The heated cover of a PCR instrument presses the film on a 96-well plate and keeps it at 105 °C, free of condensate. A camera sees every well through it. Positions (x, y) are in mm from the centre; heights are from the pressing face.
- Wells: 8 x 12, pitch 9; tubes 6 outside, 5.4 inside.
- The plate's rim stands 2 above the tubes' tops; inside it measures 82.5 x 124.8.
- The plate pushes up with up to 240 N.
- Four springs, 10 wide, press down at (±36, ±74), round shoulder screws with M4 threads 5 long. Their seats are at height 8.
- A 60 W foil heater, 76 x 112, goes on top, with a foam light seal, 86 x 122 outside, round it.
- A guard leaves 105 x 167 of room. Its floor, up to height 1.5, has an 89 x 131 window.
- 500 a year.

The cover must spread heat evenly, stay flat under load and let light through 96 places. I mill it from 6061, which conducts well, and anodise it black against stray light.

A boss 74 x 110 mm and 3 mm high goes inside the plate's rim. A flat face would land on the 2 mm rim and never reach the film. The boss leaves 1 mm over the rim and extends 2.5 mm past the outer tubes.

Each well has a 4.6 mm hole. That is 0.8 mm less than the tube's bore, so the metal covers the whole tube rim even when the plate sits 0.4 mm off centre.

The flange above is 100 x 162 mm, to reach the springs beyond the plate, and 5 mm thick, the length of the screws' threads. Across a row of holes, 240 N bends the platen by about 0.1 mm.

It weighs 250 g, or 225 J/°C. The heater warms it by 80 °C in 225 x 80 / 60 = 300 s, before losses.

The model, in CadQuery:

```python
"""Platen."""

import cadquery as cq

PITCH, COLUMNS, ROWS = 9, 12, 8
PLATEN_T = 8
PLATEN = (100, 162)
PLATEN_BOSS = (74, 110, 3)
LIGHT_HOLE = 4.6
SPRINGS = [(x, y) for x in (-36, 36) for y in (-74, 74)]

boss = (
    cq.Workplane("XY")
    .rect(*PLATEN_BOSS[:2])
    .extrude(PLATEN_BOSS[2])
    .edges("|Z")
    .fillet(3)
)

platen = (
    cq.Workplane("XY", origin=(0, 0, PLATEN_BOSS[2]))
    .rect(*PLATEN)
    .extrude(PLATEN_T - PLATEN_BOSS[2])
    .edges("|Z")
    .fillet(6)
    .union(boss)  # enters the plate's rim
    .faces(">Z")
    .workplane(origin=(0, 0, 0))
    .rarray(PITCH, PITCH, ROWS, COLUMNS)
    .hole(LIGHT_HOLE)
    .faces(">Z")
    .workplane(origin=(0, 0, 0))
    .pushPoints(SPRINGS)
    .hole(4)
)

result = platen
```
